Two cast aluminium covers close round a clamp's mechanism. Far from their other screws they need a support between them, so that they can be tightened and take a blow without caving in.

- Distance between the covers' inner pads: 100 mm.
- Each pad is 18 mm across with a 9 mm hole, and an M8 screw comes through from outside. It reaches about 11.5 mm past the pad.
- Tightening pulls with up to 10 kN.
- Room: the corner of a guide block runs parallel to the support, 11.4 mm from its axis.
- One cover is fitted first, with the support already screwed to it; the second must then go on alone.
- Some damp gets in.
- 50 a year.

A round bar with a thread in each end meets all of this: it can be screwed to the first cover and waits there for the second. Free-cutting steel 11SMnPb30 comes as bright bar and taps cleanly. It is cut to 100 mm, tapped, and zinc plated against the damp.

The diameter is a matter of pressure on the aluminium. At 15.9 mm, with 0.5 mm off the edge, the end face bears on about 110 mm² round the 9 mm hole, so 10 kN press with 91 MPa. A 12 mm bar would leave 31 mm² and over 300 MPa, which would sink into the casting. The bar also stays within the 18 mm pads and clears the guide block's corner by more than 3 mm.

The M8 threads are 14 mm deep, so screws that reach in by 11.5 mm clamp the covers before they bottom.

The model, in FreeCAD:

```python
"""Cover spacer."""

import math
import FreeCAD as App
import Part
from FreeCAD import Vector

PITCH = {8: 1.25}
LEAD_IN = 0.5
SPACER_L = 100


def tan(a):
    return math.tan(math.radians(a))


def turned(profile):
    """Revolves corners (radius, length along the axis)."""
    points = [Vector(r, 0, z) for r, z in profile]
    face = Part.Face(Part.makePolygon(points + points[:1]))
    return face.revolve(Vector(0, 0, 0), Vector(0, 0, 1), 360)


def rod_profile(d, length):
    return [(d / 2 - LEAD_IN, 0), (d / 2, LEAD_IN), (d / 2, length - LEAD_IN), (d / 2 - LEAD_IN, length)]


def tapped_hole(d, depth):
    """A blind thread has three pitches of core hole under it."""
    r, core = d / 2, (d - PITCH[d]) / 2
    bottom = depth + 3 * PITCH[d]
    return turned([(0, 0), (r, 0), (r, depth), (core, depth), (core, bottom), (0, bottom + core / tan(59))])


def end_threads(length, depth):
    hole = tapped_hole(8, depth)
    return [hole, hole.mirror(Vector(0, 0, length / 2), Vector(0, 0, 1))]


SPACER_D, SPACER_THREADS = 15.875, end_threads(SPACER_L, 14)

part = turned([(0, 0), *rod_profile(SPACER_D, SPACER_L), (0, SPACER_L)])
for thread in SPACER_THREADS:
    part = part.cut(thread)

result = part
Part.show(result)
```
